Some water-quality probes ride on a bow post of our underwater vehicle, and I need the piece between post and probe arm.

The post is upright polypropylene plate, 15 thick and 38 wide fore and aft, with edges rounded to 3. Two 6.6 holes go through its thickness, 24 apart in height and 18 behind its front edge. The arm has a flat upright face 22 wide, with M6 threads at the same spacing. That face must stand 17 mm inboard of the post's inner face. Outboard you may stick out 20 mm, screw heads included.

Probes and arm weigh only a few hundred grams, but divers and ropes will knock them, so the arm mustn't twist on the post. Always wet with sea water. One a vehicle, 40 a year.

A flat spacer would give the 17 mm, but it would bear on only one face of the post. I wrap a U round the post instead: 17 mm inboard, 11 outboard and a 15 mm web behind. The web stands 1 mm clear of the post's rear edge, so the screws pull on the flat faces. A slot of 15 on a plate of 15 would leave no play, and polypropylene sheet can run some tenths over, so such a U might not go onto the post. I therefore make the slot the post's measured thickness plus 0.2 mm; the screws draw that gap shut. The program has 15.2, for a post that measures 15. Measure each post before its clamp is milled, and enter the thickness as POST_T; the legs stay 17 and 11.

Two 6.6 holes run through both legs. Long M6 screws pass through clamp and post into the arm, and so one pair of screws holds everything. With 6 mm heads the outside stands at most 17.2 mm proud.

The clamp is 46 high, which leaves 11 mm above and below the screws. It starts 8 mm behind the post's front edge, so a bow-on bump meets the post first.

Acetal doesn't corrode or swell much in water, and mills from a block without any finish.

CAD program (CadQuery, mm):

```python
"""Probe clamp, drawn where it sits on the starboard bow post: x to port (here inboard), y aft, z up, with the origin at the vehicle's middle on the floor."""

import cadquery as cq

WIDTH = 600
LENGTH = 1050
PLATE = 15
INNER, BOW = WIDTH / 2 - PLATE, -LENGTH / 2
POST_W = 38
POST_T = 15  # enter the post's measured thickness; its inner face stays where it is
SLOT_W = POST_T + 0.2  # the screws draw the gap shut
PROBE_CLAMP_X = -INNER - SLOT_W - 11
PROBE_Y = -507
PROBE_BOLTS = (556, 580)
PROBE_ARM_X = -268


def block(xs, ys, zs):
    return cq.Workplane("XY", origin=(xs[0], ys[0], zs[0])).box(
        xs[1] - xs[0], ys[1] - ys[0], zs[1] - zs[0], centered=False
    )


back = BOW + POST_W
slot = block((-INNER - SLOT_W, -INNER), (BOW, back + 1), (540, 600))
bolts = (
    cq.Workplane("YZ", origin=(PROBE_CLAMP_X, 0, 0))
    .pushPoints([(PROBE_Y, z) for z in PROBE_BOLTS])
    .circle(6.6 / 2)
    .extrude(50)
)

result = (
    block((PROBE_CLAMP_X, PROBE_ARM_X), (-517, back + 16), (545, 591))
    .edges("|Z")
    .fillet(2)
    .cut(slot)
    .cut(bolts)
)
```
